Job: take the motor's torque in the first reduction of a servo gearbox, about 4.5:1.

The motor pinion has 11 teeth, module 0.3, 20° pressure angle, profile shift +0.4, and runs 9.0 mm from this part's axis. Its motor can sit a few hundredths of a millimetre off centre. It turns at up to 20,000 rpm; this part carries 0.022 N m at stall.

The part is pressed onto a steel pinion's stub: ten ridges, 3.23 mm across and 0.9 mm long. Taking the stub's free end as zero, that end runs on a bush, the pinion's full teeth start at 0.9 mm, and another wheel passes at 1.45 mm. Grease is present. We need 100,000 a year.

With 11 teeth on the pinion, 49 here give 4.45:1, and 60 teeth in all at module 0.3 make the 9.0 mm centres exactly.

The load is small: 0.022 N m at 7.35 mm is 3 N on a tooth. A disc 0.8 mm thick is enough, and it leaves 0.1 mm of the steel stub standing proud, so the stub and not the wheel rubs on the bush. The gap to the wheel above is 0.55 mm.

Free-cutting C360 brass turns and hobs quickly. The 3.2 mm bore is 0.03 mm under the stub, so the ridges bite in and drive it without a key. A small chamfer at the upper mouth starts the press.

The profile shift is −0.45. The pinion's +0.4 would be balanced by −0.4; the extra depth and 0.06 mm of backlash allow for the motor's offset.

The part in CadQuery (millimetres):

```python
"""First wheel. Its lower face is on z = 0, which is 0.1 mm above the stub's free end."""

import math
import cadquery as cq

FINE = 0.3
PRESSURE_ANGLE = 20
FAST_BACKLASH = 0.06
FIRST_WHEEL = dict(module=FINE, teeth=49, shift=-0.45, backlash=FAST_BACKLASH)  # cut a little deeper, for the motor's play in its seat
BREAK = 0.1
FIRST_WHEEL_T, FIRST_STUB_D = 0.8, 3.2


def tip_d(module, teeth, shift=0.0):
    return module * (teeth + 2 + 2 * shift)


def root_d(module, teeth, shift=0.0):
    return module * (teeth - 2.5 + 2 * shift)


def gear_outline(module, teeth, shift=0.0, backlash=0.0):
    """Involute teeth, the first centred on +x."""
    alpha = math.radians(PRESSURE_ANGLE)
    base = module * teeth / 2 * math.cos(alpha)
    root, tip = root_d(module, teeth, shift) / 2, tip_d(module, teeth, shift) / 2
    at_base = (module * (math.pi / 2 + 2 * shift * math.tan(alpha)) - backlash) / (module * teeth) + math.tan(alpha) - alpha

    def half(r):
        roll = math.acos(min(base / r, 1))
        return at_base - math.tan(roll) + roll

    def point(r, angle):
        return r * math.cos(angle), r * math.sin(angle)

    start, pitch = max(base, root), 2 * math.pi / teeth
    radii = [start + (tip - start) * (k / 4) ** 1.5 for k in range(5)]
    outline = cq.Workplane("XY").moveTo(*point(root, -half(root)))
    for k in range(teeth):
        mid = k * pitch
        if root < base:
            outline = outline.lineTo(*point(base, mid - at_base))
        outline = (
            outline.spline([point(r, mid - half(r)) for r in radii[1:]], includeCurrent=True)
            .threePointArc(point(tip, mid), point(tip, mid + half(tip)))
            .spline([point(r, mid + half(r)) for r in reversed(radii[:-1])], includeCurrent=True)
        )
        if root < base:
            outline = outline.lineTo(*point(root, mid + at_base))
        outline = outline.threePointArc(point(root, mid + pitch / 2), point(root, mid + pitch - half(root)))
    return outline.close()


def reamed(body, d):
    """A through bore with a lead-in at its mouth."""
    return body.faces(">Z").workplane().cskHole(d, d + 2 * BREAK, 90)


wheel = gear_outline(**FIRST_WHEEL).extrude(FIRST_WHEEL_T)

result = reamed(wheel, FIRST_STUB_D)
```
